In a toy's overload clutch, this part ties a sliding disc to a 5 mm steel hexagon shaft and backs the clutch spring. The torque is up to 220 mN m.

Positions are in mm along the shaft; angles run anticlockwise, seen from its negative end. The spring, 11.8 outside and 9.4 inside, pushes with 30 N and fills 6.4 to 15.4. The disc lies from 15.4 to 17.2 and moves 0.5 toward the spring when it slips. Its 7.64 bore has six keyways, 9.24 across and 1.92 wide, in line with the shaft's corners. The thrust must end on a lever's hub, 7.8 across, at −5.8.

Between −5.8 and 5.2, gears come within 3.6 of the axis. At 4.75 radius only the arc from 81° to 317° is free. The shaft has a corner at 58° at rest, and turns 89° onward from there. Yearly need: 200,000.

The thrust has to pass two gears that almost touch the shaft. A full sleeve would hit them or have less than about 0.7 mm of wall at the shaft's corners, so the hub goes on as a strut that fills only 88° to 222°. After the 89° turn it ends at 311°, still inside the free arc. Its section is about 17 mm², so 30 N gives less than 2 MPa.

A flange 12.2 mm across and 1.2 thick seats the spring. From it a 7.4 mm sleeve with six keys, 9 mm across, runs through the spring and the disc. The keys stand over the shaft's corners, where the wall would otherwise be thinnest. Each carries about 9 N at full torque.

The hexagon bore grips the shaft at 4.92 mm over 5.7 mm of length; the rest has draft or clearance and leads the shaft in. Round reliefs in the bore's corners take away the notches from which a press fit would split.

It is moulded in acetal, so the disc slides without grease.

The model, in CadQuery:

```python
"""Clutch hub. Keys the disc to the hip shaft and seats the spring; a strut, clear of the gears, backs it on the hip crank."""

import math
import cadquery as cq

HIP_HEX = 5.0
HIP_TIGHT, HIP_GRIP = 0.08, 4.5  # of the press fit: more than the drawn bar's tolerance, h11; and how far it runs on past the flange without draft
RELIEF = (0.5, 0.43)  # in the corners of a hexagon socket: its radius, and how far inside the corner its centre lies
HIP_BEARING = 6
CLUTCH_FLANGE = (5.2, 6.4)
CLUTCH_Y = (15.4, 17.2)
CLUTCH_D = 12.2
SLEEVE_D, KEY_D, KEY_WIDE, KEY_ROOT, STRUT_ARC = 7.4, 9, 1.8, 0.4, (88, 222)
HIP_CRANK = (7, 58)


def polar(centre, r, way):
    return (centre[0] + r * math.cos(math.radians(way)), centre[1] + r * math.sin(math.radians(way)))


def facing(start, end):
    """A workplane across the shaft at start, facing end, its x axis through a corner of the hip shaft."""
    x, z = polar((0, 0), 1, HIP_CRANK[1])
    return cq.Workplane(cq.Plane(origin=(0, start, 0), xDir=(x, 0, z), normal=(0, end - start, 0)))


def hexagon_socket(across, start, end, draft=0):
    """A hexagon socket, widening from start to end by the draft.

    Its corners are rounded out, so that it grips on its flats and has no notch.
    """
    r, inward = RELIEF
    length = abs(end - start)
    wider = across + 2 * length * math.tan(math.radians(draft))
    hexagon = (
        facing(start, end)
        .polygon(6, 2 * across / math.sqrt(3))
        .workplane(offset=length)
        .polygon(6, 2 * wider / math.sqrt(3))
        .loft(ruled=True)
    )
    reliefs = (
        facing(start, end)
        .polarArray(across / math.sqrt(3) - inward, 0, 360, 6)
        .circle(r)
        .extrude(length, taper=-draft)
    )
    return hexagon.union(reliefs)


def fan(centre, r, start, end):
    """An outline that takes in the arc from one way to the other."""
    return [centre, *(polar(centre, r, start + (end - start) * k / 4) for k in range(5))]


def spline_section(more):
    """The sleeve and its keys, every side moved out by that much."""
    section = cq.Sketch().circle(SLEEVE_D / 2 + more)
    for k in range(3):
        section = section.rect(KEY_D + 2 * more, KEY_WIDE + 2 * more, angle=60 * k)
    return section.clean().vertices().filter(lambda v: v.Center().Length < KEY_D / 2).fillet(KEY_ROOT)


def splines(start, end, draft):
    """A sleeve with a key over each corner of the hip shaft; the keys' roots are rounded."""
    length = abs(end - start)
    wide = spline_section(length * math.tan(math.radians(draft)))
    return (
        facing(start, end)
        .placeSketch(spline_section(0), wide.moved(cq.Location(cq.Vector(0, 0, length))))
        .loft(ruled=True)
    )


socket, grip = HIP_HEX - HIP_TIGHT, CLUTCH_FLANGE[1] + HIP_GRIP

flange = facing(*CLUTCH_FLANGE).circle(CLUTCH_D / 2).extrude(CLUTCH_FLANGE[1] - CLUTCH_FLANGE[0])
sleeve = splines(CLUTCH_Y[1] - 0.1, CLUTCH_FLANGE[1], draft=0.5)

strut_end = 0.2 - HIP_BEARING
sector = (
    cq.Workplane("XZ", origin=(0, CLUTCH_FLANGE[0], 0))
    .polyline(fan((0, 0), 8, *STRUT_ARC))
    .close()
    .extrude(CLUTCH_FLANGE[0] + 10, taper=0.5)
)
strut = (
    facing(CLUTCH_FLANGE[0], strut_end)
    .circle((KEY_D + 0.5) / 2)
    .extrude(CLUTCH_FLANGE[0] - strut_end, taper=0.5)
    .intersect(sector)
)

result = (
    flange.union(sleeve)
    .union(strut)
    .cut(hexagon_socket(socket, grip, 30, draft=0.55))
    .cut(hexagon_socket(socket, grip, CLUTCH_FLANGE[0]))
    .cut(hexagon_socket(HIP_HEX + 0.05, CLUTCH_FLANGE[0], -10, draft=0.5))
)
```
